Round the magnets of a small brushless motor runs a ring that holds them and closes their magnetic path. It spins with them at up to 13,680 rpm. Heights are in mm from the motor's foot.

- Magnets: fourteen of grade N45, together Ø21.36 outside and 3.1 g, from 5.3 to 11.9. Each spans 20° at an inner radius of 9.25 and is 1.4 thick; the air gap is 0.25. They are bonded in.
- Cap: spigot Ø21.44 from 13.0 to 14.0, under a rim Ø23 that rests on the ring.
- Arm: its fixed rim below ends at 4.7.
- Torque: 0.032 N m at most.
- Outdoor use, with damp and dew.
- Yearly need: 240,000.

The ring must conduct flux, so it is steel; aluminium would leave the magnets without a return path. Free-cutting 11SMnPb30 suits turning from tube, bored and parted off in one chucking, then zinc plated against damp.

The bore is 21.4 mm: 0.02 mm clear of the magnets for the bond, and a 0.04 mm press on the cap's spigot. The outside is 23 mm, flush with the cap, so the wall is 0.8 mm.

Flux sets the wall. With about 1.15 T at the magnets, half a pole sends 1.15 × 1.6 × 6.6/(0.8 × 8.9) = 1.7 T through the wall, close to saturation. Strength is tight too, because of the press: it stretches the ring's upper end by up to 0.04/21.4, which makes 210,000 × 0.04/21.4 = 390 MPa of hoop stress on a rigid spigot and about 350 on the aluminium one, which gives a little. Cold-drawn 11SMnPb30 yields at about 375. So 0.04 mm is the most that the press may be, measured after plating, and retaining compound in the joint makes up for a looser one. Spinning adds little: the magnets pull with 0.0031 × 0.010 × 1433² = 64 N in all, about 1.4 MPa of hoop stress, and the ring's own mass adds 2 MPa.

The ring runs from 5.1 to 14.0 mm, 0.4 mm above the arm's rim. Small chamfers lead the spigot in.

The model, in build123d:

```python
"""Flux ring."""

from build123d import *

BELL_D, RING_BORE, RING_Z0, RING_Z1 = 23, 21.4, 5.1, 14


def flux_ring_profile():
    r, bore = BELL_D / 2, RING_BORE / 2
    return [(bore, RING_Z0), (r - 0.15, RING_Z0), (r, RING_Z0 + 0.15), (r, RING_Z1 - 0.15), (r - 0.15, RING_Z1), (bore + 0.2, RING_Z1),
            (bore, RING_Z1 - 0.2)]


profile = flux_ring_profile()

with BuildPart() as piece:
    with BuildSketch(Plane.XZ):
        Polygon(*profile, align=None)
    revolve(axis=Axis.Z)

result = piece.part
```
